- 40 a year, two in each robot: a support inside the rear body that carries the roof and gives the panels something to screw to.
- Datum: y from the robot's middle, z above the wheel axles. Both hands are alike.
- It stands on shelves at z = 250 that reach out to y ±410. M5 screws come up through them at y ±385.
- Inner faces of the panels:
  - sides at y ±410
  - 45° shoulders from (410, 359) to (357, 412)
  - roof at z = 412
- M5 panel screws (the forward one of the two supports takes only those of the roof):
  - side, z = 337
  - shoulder, square to it through (398, 374)
  - roof, y ±183
- Battery, electronics and leads fill the bay between y ±273, up to z = 387.
- Load: 60 N on the two roof screws together, in jolts.

One strip that follows the panels from shelf to shelf does the job, and passes 22 mm above the highest leads.

It is 3 mm 5052-H32, 30 mm wide, cut flat with all its holes and bent six times: two feet, two lower and two upper shoulder corners. The feet turn inward to y ±370, round the screws at 385.

The roof span decides the thickness. Taken as a plain beam, 30 N at each screw, 174 mm from the corner, gives 5.2 N m. At the screw hole 23.6 mm of width is left, so the stress is 5,220 / 35.4 = 147 MPa, under the alloy's yield of about 190. In 2 mm sheet it would be 332 MPa and would bend for good.

The eight holes are 6.4 mm, for press-in M5 nuts, so that every panel screw goes in from outside. In the forward support the side and shoulder holes stay empty and get no nuts, so that one part serves both places.

The part in build123d (millimetres):

```python
"""Bow."""

import math
from itertools import pairwise
from build123d import *

SIDES = (-1, 1)


def tan(degrees):
    return math.tan(math.radians(degrees))


SHEET = 2  # every inside bend radius is one thickness
HEAVY = 3  # the bow's thickness
CLINCH = {3: (4.2, 6.3, 1.5), 4: (5.4, 7.9, 2), 5: (6.4, 8.7, 2), 6: (8.7, 11, 4)}  # hole, body, height
HALF_W = 412
INNER_W = HALF_W - SHEET
DECK_Z = 360
SHELF_Z = 250
ROOF_Z = 414
ROOF_W = HALF_W - (ROOF_Z - DECK_Z)
MITRE = SHEET * tan(22.5)
BOW_W = 30
BOW_FOOT = 370
BOW_FOOT_HOLE = 385
BOW_SIDE_Z, BOW_SHOULDER, BOW_ROOF_Y = 337, 20, 183


def shoulder_frame(side):
    """On the foot of the rear body's sloping shoulder."""
    return Pos(0, side * HALF_W, DECK_Z) * Rot(-side * 45, 0, 0)


def side_seat(side, x, z):
    return Pos(x, side * HALF_W, z) * Rot(-side * 90, 0, 0)


def shoulder_seat(side, x):
    return shoulder_frame(side) * Pos(x, -side * BOW_SHOULDER, 0)


def strip(points, t=SHEET):
    """The section of a bent sheet: the points lie on one face, and the metal to their left."""
    line = [Vector(p) for p in points]
    left = [Vector(a.Y - b.Y, b.X - a.X).normalized() for a, b in pairwise(line)]
    far = [p + (m + n) * (t / (1 + m.dot(n))) for p, m, n in zip(line, [left[0], *left], [*left, left[-1]])]
    with BuildSketch() as section:
        Polygon(*line, *far[::-1], align=None)
        for p, q, m, n in zip(line[1:], far[1:], left, left[1:]):
            inside, outside = (q, p) if m.cross(n).Z > 0 else (p, q)
            fillet(section.vertices().sort_by_distance(inside)[0], t)
            fillet(section.vertices().sort_by_distance(outside)[0], 2 * t)
    return section.sketch


def bow_seats(x):
    """Side, shoulder and roof, on both hands."""
    return [seat for side in SIDES for seat in (side_seat(side, x, BOW_SIDE_Z), shoulder_seat(side, x), Pos(x, side * BOW_ROOF_Y, ROOF_Z))]


half = [(ROOF_W - MITRE, ROOF_Z - SHEET), (INNER_W, DECK_Z - MITRE), (INNER_W, SHELF_Z), (BOW_FOOT, SHELF_Z)]
with BuildPart() as bow:
    extrude(Plane.YZ * strip([*half[::-1], *((-y, z) for y, z in half)], HEAVY), BOW_W / 2, both=True)
    with Locations(*bow_seats(0), *[(0, side * BOW_FOOT_HOLE, SHELF_Z) for side in SIDES]):
        Hole(CLINCH[5][0] / 2, 2 * HEAVY)

result = bow.part
```
